- Metal parts are melted onto this plate layer by layer, then cut off; it is ground and used again.
- It rides on a piston in a bore of 120 mm and must never touch the bore, even when far hotter than it.
- Datum: the piston's top face and axis. A spigot of 39.95 mm diameter stands 2.5 mm high in the middle. Three M5 threads lie on a 90 mm circle.
- The user changes the plate from above at every job, with one hex key.
- Load: up to 75 N of printed metal, plus the pull of cooling welds.
- Argon, cobalt-chrome powder, laser heat.
- 60 a year with the machines, more as spares.

Cobalt-chrome has to weld to the plate, and the plate must not rust between jobs. 316L stainless steel does both. It is turned, then ground on both faces so that the first layer is even.

The diameter is 119.4 mm, which leaves 0.3 mm a side. Centred in the bore, the plate could be 300 K hotter than it before it closed that gap: 119.4 × 16e-6 × 300 = 0.57 mm.

A 40 mm recess, 3 mm deep, drops over the spigot and centres the plate. Three M5 screws sit in counterbores on a 6 mm floor. With 15 mm of thickness, 4 mm remain above their heads, which is the limit for regrinding.

The price is three 9.5 mm holes in the working face. They fill with powder, and parts can't be anchored there.

The model, in build123d:

```python
"""Build plate."""

import math
from typing import NamedTuple
from build123d import *

X, Y, Z = Vector(1, 0, 0), Vector(0, 1, 0), Vector(0, 0, 1)
ORIGIN = [(0, 0, 0)]
ADD, CUT = Mode.ADD, Mode.SUBTRACT


class Bolts(NamedTuple):
    """A screwed joint: its screws, their places on the joint face, the way they go in, and the length they clamp."""
    kind: str
    d: float
    length: float
    points: list
    way: Vector
    grip: float


def circle(diameter, count, start=0):
    """Places (u, v) evenly round a bolt circle."""
    turns = [math.radians(start + 360 * k / count) for k in range(count)]
    return [(diameter / 2 * math.cos(a), diameter / 2 * math.sin(a)) for a in turns]


def length_of(ends):
    return ends[1] - ends[0]


CAP = "Cap screw"
SUNK = "Countersunk screw"
CLEARANCE = {3: 3.4, 4: 4.5, 5: 5.5, 6: 6.6, 8: 9}
CAP_HEAD = {3: 5.5, 4: 7, 5: 8.5, 6: 10, 8: 13}
BUILD_BORE = 120
PLATE = 15
PLATE_GAP = 0.3
PLATE_PILOT = (40, 2.5)
PLATE_BOLTS = Bolts(CAP, 5, 16, [(x, y, 0) for x, y in circle(90, 3, 90)], -Z, 6)


def pose(at=(0, 0, 0), z=Z, x=None):
    """A place whose z axis points along z."""
    return Location(Plane(origin=at, z_dir=z, x_dir=x if x is not None else Y if abs(z.X) > 0.9 else X))


def shifted(points, by):
    return [Vector(p) + by for p in points]


def boss(d, points, way, length, mode=ADD):
    with Locations(*[pose(p, way) for p in points]):
        Cylinder(d / 2, length, align=(Align.CENTER, Align.CENTER, Align.MIN), mode=mode)


def holes(d, points, way, depth):
    boss(d, points, way, depth, CUT)


def bored(d, points, way, depth, lead=0.5, angle=45):
    """Seats with a lead-in."""
    holes(d, points, way, depth)
    with Locations(*[pose(p, way) for p in points]):
        Cone(d / 2 + lead * math.tan(math.radians(angle)), d / 2, lead, align=(Align.CENTER, Align.CENTER, Align.MIN), mode=CUT)


def disc(d, z, mode=ADD):
    """A cylinder on the z axis."""
    boss(d, [(0, 0, z[0])], Z, length_of(z), mode)


def cleared(bolts, counterbore=0):
    """The clearance holes of a joint, with their countersinks or counterbores."""
    heads = shifted(bolts.points, bolts.way * -bolts.grip)
    holes(CLEARANCE[bolts.d], heads, bolts.way, bolts.grip)
    if bolts.kind == SUNK:
        with Locations(*[pose(p, bolts.way) for p in heads]):
            Cone(1.12 * bolts.d, bolts.d / 2, 0.62 * bolts.d, align=(Align.CENTER, Align.CENTER, Align.MIN), mode=CUT)
    if counterbore:
        holes(CAP_HEAD[bolts.d] + 1, heads, -bolts.way, counterbore)


bore = BUILD_BORE

with BuildPart() as part:
    disc(bore - 2 * PLATE_GAP, (0, PLATE))
    bored(PLATE_PILOT[0], ORIGIN, Z, PLATE_PILOT[1] + 0.5)
    cleared(PLATE_BOLTS, PLATE)

result = part.part
```
